Four equal links carry a model excavator's dozer blade on its chassis and keep it upright as it rises and falls.

- Each link joins two parallel pivots 40 mm apart.
- Each pivot is a shoulder screw, 4 mm in diameter, that leaves 5 mm between the chassis or blade plate and its head. The link turns on both.
- It swings through 68 degrees. A second link moves parallel to it; at the closest their centre lines are 23.8 mm apart.
- Load: up to 360 N along the link, in tension, when the blade is forced down and catches at one corner.
- Sand and water, no regular greasing.
- 480 a year.

With 360 N along a straight line between two pins, a plain flat bar is enough. I cut it by laser from 4 mm mild steel with 5 mm end radii, so it is 10 mm wide throughout. Across an eye, (10 - 4.1) x 4 = 23.6 mm² remains, and the stress is 15 MPa. The pressure on the pin is 360 / (4 x 4) = 22 MPa, low enough for slow, gritty movement without a bush.

The four links must be equal or the blade binds. The eyes are therefore drilled and reamed in a jig at 40 mm, not left as the laser cut them. They are 4.1 mm on 4 mm shoulders, loose enough to keep turning with sand about. Paint must stay out of them: a coat of 0.05 mm on the wall would take up the whole 0.1 mm of play, so the eyes are plugged before the links are painted. The 4 mm thickness leaves 1 mm of side play under the screw head.

CAD program (CadQuery, mm):

```python
"""Blade link."""

import cadquery as cq

SMALL_EYE = 4.1
BLADE_LINK = 40

result = (
    cq.Workplane("XY")
    .center(BLADE_LINK / 2, 0)
    .slot2D(BLADE_LINK + 10, 10)
    .extrude(4)
    .faces(">Z")
    .workplane(origin=(0, 0, 4))
    .pushPoints([(0, 0), (BLADE_LINK, 0)])
    .hole(SMALL_EYE)
)
```
